The middle section of a micro servo's housing, 22.5 × 11.5 mm outside, joins a bottom cover at height 3.8 mm to a top cover at 15.7 and keeps motor, angle sensor and gears in line (heights from the servo's base, x from its middle). On the centreline sit the sensor at x = -5.5 (8.6 round, flat 3.8 off its axis towards the motor, top at 14.9, 1.6 shaft upward with 65 N side load), a 1 mm gear pin at 0.32 with its foot at 13.8, and the motor at 5.94 (10 round, 8 over flats, face at 14.9, 3 mm nose); a 9.44 wheel turns on the pin from 15.9, a gear on the sensor's shaft from 16.85. Four 1 mm screws pass at (±9.8, ±4.3), a circuit board is held down at 3.2, and at the sensor's end three 1.1 mm cores are pinched against the bottom cover at 1.43.

Everything here hangs on three centres, so they share one deck, 0.8 mm thick, and are reamed together after moulding in glass-filled nylon.

The sensor's shaft runs in a 1.63 mm hole through a boss that rises to 16.8. Its length of 1.9 mm brings 65 N down to about 23 MPa, and its top is the upper gear's thrust face. The boss is cut open towards the pin, because the 9.44 mm wheel passes 0.3 mm from the shaft. On that side only the deck backs the shaft, at about 62 MPa. The pin stands 2.05 mm deep in a blind hole.

Below, a rib 0.05 mm from the sensor's flat stops it turning. The motor's pocket has 0.1 mm of play at its floor and leaves 0.6 mm side walls. Two legs under the partition press on the board, and a tongue leaves the lead 0.85 mm, a squeeze of about a quarter. Lips below and a rim above locate the covers.

The part in CadQuery (millimetres):

```python
"""Middle case. stock: what the moulding leaves for the reamers, a side."""

import math
import cadquery as cq

LENGTH, WIDTH, CORNER_R = 22.5, 11.5, 1.0
SEAM_BEVEL = 0.1
WALL = 0.8
DRAFT = 0.5
ROOT_R = 0.2
Z_SEAM = 3.8
Z_DECK = 15.7
X_OUT = -5.5
PLAY, KEY_PLAY, PILOT_PLAY = 0.1, 0.05, 0.02  # beside moulded faces, beside those that locate, in close seats
ROOM_L, ROOM_W = LENGTH - 2 * WALL, WIDTH - 2 * WALL
RIM_W, RIM_H, RIM_GAP, DECK_RIB_W = 0.8, 0.7, 5.6, 0.6  # dust rim and ribs on the deck
LIP_W, LIP_H, SIDE_LIP_X, SIDE_LIP_L, END_LIP_L = 0.35, 0.55, -2.7, 10.4, 5.0  # stepped lower seam
Z_WINDOW, LEG_W = 7.0, 0.9  # partition
SCREW_X = 9.8
SCREW_Y = 4.3
SCREW_HOLE = 1.2
POST_R = 1.45
SCREWS = [(sx * SCREW_X, sy * SCREW_Y) for sx in (-1, 1) for sy in (-1, 1)]
CENTRE_PLAY = 0.02
END_PLAY = 0.05
WHEEL_GAP = 0.35
# Gears: module, teeth, shift
MOTOR_PINION, FIRST_WHEEL = (0.2, 10, 0.4), (0.2, 46, -0.4)
THIRD_PINION, OUTPUT_WHEEL = (0.25, 10, 0.4), (0.25, 36, -0.2)
FIRST_FACE = 0.6
RUN, BREAK = 0.03, 0.1  # running play, broken edge


def centres(pinion, wheel):
    module, pinion_teeth, pinion_shift = pinion
    _, wheel_teeth, wheel_shift = wheel
    return module * ((pinion_teeth + wheel_teeth) / 2 + pinion_shift + wheel_shift) + CENTRE_PLAY


X_PIN = X_OUT + centres(THIRD_PINION, OUTPUT_WHEEL)
X_MOTOR = X_PIN + centres(MOTOR_PINION, FIRST_WHEEL)
Z_FIRST = Z_DECK + 0.2
Z_SECOND = Z_FIRST + FIRST_FACE + WHEEL_GAP
PIN_D = 1.0
Z_PIN = 13.8
PIN_BOSS_D = 2.6
PIN_HOLE = PIN_D + PILOT_PLAY / 2
BUSH_D, BUSH_END, Z_BUSH = 3.6, 0.4, Z_SECOND - END_PLAY  # the output's lower bearing and thrust face, on the deck
MOTOR_D = 10.0
MOTOR_FLATS = 8.0
MOTOR_L = 11.5
NOSE_D = 3.0
Z_UNDER_DECK = Z_DECK - WALL
POT_FLAT = 3.8
KEY_RIB_H = 2.4
POT_SHAFT = 1.6
BOARD_T = 0.8
BOARD_PLAY = 0.2
Z_BOARD = Z_UNDER_DECK - MOTOR_L - BOARD_PLAY - BOARD_T
CORE_D = 1.1
NOTCH_W, LEAD_GRIP = 3.7, 0.85  # the gap that squeezes the lead
Z_LEAD = Z_BOARD - CORE_D / 2


def level(z):
    return cq.Workplane("XY", origin=(0, 0, z))


def room_plan(inset=0.0, post_r=POST_R, end=LENGTH):
    """The inside of the case up to x = end, less the screw posts."""
    return (
        cq.Sketch()
        .rect(ROOM_L - 2 * inset, ROOM_W - 2 * inset)
        .push(SCREWS)
        .circle(post_r + inset, mode="s")
        .reset()
        .push([(end + LENGTH / 2, 0)])
        .rect(LENGTH, WIDTH, mode="s")
        .reset()
        .clean()
        .vertices()
        .fillet(2 * ROOT_R)
        .reset()
    )


def pocket(plan, z_mouth, z_floor):
    """What a core leaves free: drafted, and rounded at its floor."""
    return (
        level(z_mouth)
        .placeSketch(plan)
        .extrude(z_floor - z_mouth, taper=DRAFT)
        .faces(">Z")
        .edges()
        .fillet(ROOT_R)
    )


def flatted(diameter, flats):
    """A circle with two flats that face along X."""
    return cq.Sketch().circle(diameter / 2).rect(flats, 2 * diameter, mode="i")


def spread(height):
    """What the draft adds to a diameter over this height."""
    return 2 * height * math.tan(math.radians(DRAFT))


stock = 0.0

depth = Z_UNDER_DECK - Z_SEAM
slack = PLAY + spread(depth)
x_partition = X_MOTOR - (MOTOR_FLATS + slack) / 2 - WALL / 2
x_key_rib = X_OUT + POT_FLAT + KEY_PLAY + WALL / 2

# Shell, bevelled at both seams
outline = cq.Sketch().rect(LENGTH, WIDTH).vertices().fillet(CORNER_R).reset()
case = (
    level(Z_SEAM + SEAM_BEVEL)
    .placeSketch(outline)
    .extrude(Z_DECK - Z_SEAM - SEAM_BEVEL, taper=DRAFT)
    .faces(">Z")
    .edges()
    .chamfer(SEAM_BEVEL)
)
case = case.union(level(Z_SEAM + SEAM_BEVEL).placeSketch(outline).extrude(-SEAM_BEVEL, taper=45))

# Rim that locates the top cover, with ribs to the lower bearing
rim_inside = (
    room_plan(KEY_PLAY + RIM_W)
    .push([(X_PIN, 0)])
    .rect(RIM_GAP, WIDTH)
    .reset()
    .push([(X_OUT, 0)])
    .rect(DECK_RIB_W, WIDTH, mode="s")
    .reset()
    .push([(X_OUT - WIDTH / 2, 0)])
    .rect(WIDTH, DECK_RIB_W, mode="s")
    .reset()
    .clean()
)
rim = (
    level(Z_DECK)
    .placeSketch(room_plan(KEY_PLAY))
    .extrude(RIM_H)
    .faces(">Z")
    .edges()
    .chamfer(ROOT_R)
    .cut(level(Z_DECK).placeSketch(rim_inside).extrude(RIM_H))
)
case = case.union(rim)

# The first gear's thrust pad
case = case.union(level(Z_DECK).center(X_PIN, 0).circle(PIN_BOSS_D / 2).extrude(Z_FIRST - END_PLAY - Z_DECK))

# Lower bearing, open toward the first wheel: it carries the potentiometer's shaft, and its top takes a push on the output
bush = (
    cq.Sketch()
    .circle(BUSH_D / 2)
    .push([(BUSH_END + BUSH_D / 2, 0)])
    .rect(BUSH_D, BUSH_D, mode="s")
    .reset()
)
case = case.union(level(Z_DECK).center(X_OUT, 0).placeSketch(bush).extrude(Z_BUSH - Z_DECK))

# Bay for the potentiometer
case = case.cut(pocket(room_plan(end=x_partition - WALL / 2), Z_SEAM, Z_UNDER_DECK))

# Rib that keys the potentiometer, and the gear pin's boss
case = case.union(level(Z_UNDER_DECK).center(x_key_rib, 0).rect(WALL, ROOM_W).extrude(-KEY_RIB_H))
case = case.union(level(Z_UNDER_DECK).center(X_PIN, 0).rect(PIN_BOSS_D, PIN_BOSS_D).extrude(-KEY_RIB_H))

# Pocket for the motor, cored out beside the partition
bay = (
    flatted(MOTOR_D + slack, MOTOR_FLATS + slack)
    .push([(-(MOTOR_FLATS + slack) / 4, 0)])
    .rect((MOTOR_FLATS + slack) / 2, ROOM_W)
    .reset()
    .clean()
    .vertices("<X")
    .fillet(2 * ROOT_R)
    .reset()
)
case = case.cut(level(Z_SEAM).center(X_MOTOR, 0).placeSketch(bay).extrude(depth, taper=DRAFT))

# Window in the partition; its legs reach down and hold the board on the bottom cover's ledges
case = case.cut(
    level(Z_SEAM)
    .center(x_partition, 0)
    .rect(4 * WALL, ROOM_W - 2 * LEG_W)
    .extrude(Z_WINDOW - Z_SEAM, taper=DRAFT)
)
case = case.union(
    level(Z_SEAM)
    .pushPoints([(x_partition, side * (ROOM_W - LEG_W) / 2) for side in (-1, 1)])
    .rect(WALL, LEG_W)
    .extrude(Z_BOARD + BOARD_T - Z_SEAM)
)

# Lips of the lower seam, on the inner half of the walls
case = case.union(
    level(Z_SEAM)
    .pushPoints([(SIDE_LIP_X, side * (ROOM_W + LIP_W) / 2) for side in (-1, 1)])
    .rect(SIDE_LIP_L, LIP_W)
    .extrude(-LIP_H)
)
case = case.union(
    level(Z_SEAM)
    .pushPoints([(side * (ROOM_L + LIP_W) / 2, 0) for side in (-1, 1)])
    .rect(LIP_W, END_LIP_L)
    .extrude(-LIP_H)
)

# Tongue that pinches the lead
case = case.union(
    level(Z_SEAM + SEAM_BEVEL)
    .center((WALL - LENGTH) / 2, 0)
    .rect(WALL, NOTCH_W - 2 * PLAY)
    .extrude(Z_LEAD + LEAD_GRIP / 2 - Z_SEAM - SEAM_BEVEL)
)

# The three seats in the deck, reamed in one jig
case = (
    case.copyWorkplane(cq.Workplane("YX", origin=(X_OUT, 0, Z_UNDER_DECK)))
    .cskHole(POT_SHAFT + RUN - 2 * stock, POT_SHAFT + 2 * BREAK, 60, Z_BUSH - Z_UNDER_DECK)
    .copyWorkplane(cq.Workplane("YX", origin=(X_MOTOR, 0, Z_UNDER_DECK)))
    .cskHole(NOSE_D + PILOT_PLAY - 2 * stock, NOSE_D + 4 * BREAK, 60, 2 * WALL)
    .copyWorkplane(cq.Workplane("XY", origin=(X_PIN, 0, Z_FIRST - END_PLAY)))
    .cskHole(PIN_HOLE - 2 * stock, PIN_D + 2 * BREAK, 60, Z_FIRST - END_PLAY - Z_PIN)
)

# Screw holes; the two beside the motor open into its pocket
case = case.cut(
    level(Z_SEAM)
    .pushPoints(SCREWS)
    .circle((SCREW_HOLE + spread(Z_DECK - Z_SEAM)) / 2)
    .extrude(Z_DECK - Z_SEAM, taper=DRAFT)
)
for side in (-1, 1):
    case = case.cut(
        level(Z_SEAM)
        .center(SCREW_X, side * SCREW_Y)
        .transformed(rotate=(0, 0, side * 45))
        .center(-POST_R / 2, 0)
        .rect(POST_R, SCREW_HOLE)
        .extrude(depth, taper=DRAFT)
    )

result = case
```
